- Carries the engine's cooler at the tail of a mining vehicle and ties the frame's two side plates together there.
- Datum: the middle of the tail plate's front face; distances run forward from it.
- The side plates are 30 mm thick, with outer faces at ±400. The shelf lies on their level top edges and meets the tail plate.
- The cooler weighs 46 kg. Its foot is 10 thick and 750 wide, and reaches from 40 to 150 mm forward. It has 14 mm holes for M12 bolts 125 forward, at ±350.
- The hood's 8 mm side sheets stand on the shelf's outer edges.
- Shocks of 3 g; hot, wet and dusty.
- The space below is closed in once the engine is fitted.
- 60 a year.

Since nobody can hold a nut under the shelf later, the cooler's bolts screw into the shelf. An M12 x 25 bolt through the 10 mm foot enters 15 mm, and a 20 mm plate takes that with some to spare.

The plate is 800 wide, flush with the outsides of the side plates, so it can be welded along both of them and the hood's sheets find a seat at its edges. It reaches 155 mm forward, 5 more than the cooler's foot.

As a beam it is hardly loaded: 1.4 kN over a 740 mm gap gives about 12 MPa. The thickness serves the threads and the tie between the side plates.

One flat rectangle with two tapped holes, laser-cut from weldable S355, needs no folding.

CAD program (FreeCAD, mm):

```python
"""Radiator shelf. x runs aft from the rear axle: the tail plate's front face is at x = 1750. The underside is at z = 0."""

import FreeCAD as App
import Part
from FreeCAD import Vector


def grid(us, vs):
    return [(u, v) for u in us for v in vs]


def pair(half, middle=0):
    return (middle - half, middle + half)


RAIL_IN = 370
RAIL_T = 30
RAIL_OUT = RAIL_IN + RAIL_T
TAIL = 1750
DECK_T = 20
RADIATOR_X = 1650
RADIATOR_FEET = grid([-25], pair(350))


def plate(x0, x1, y0, y1, thickness, *holes):
    """A flat plate on z = 0. A hole pattern is (diameter, spots)."""
    piece = Part.makeBox(x1 - x0, y1 - y0, thickness, Vector(x0, y0, 0))
    for diameter, spots in holes:
        for x, y in spots:
            piece = piece.cut(Part.makeCylinder(diameter / 2, thickness, Vector(x, y, 0)))
    return piece


result = plate(1595, TAIL, -RAIL_OUT, RAIL_OUT, DECK_T, (12, [(RADIATOR_X + x, y) for x, y in RADIATOR_FEET]))
Part.show(result)
```
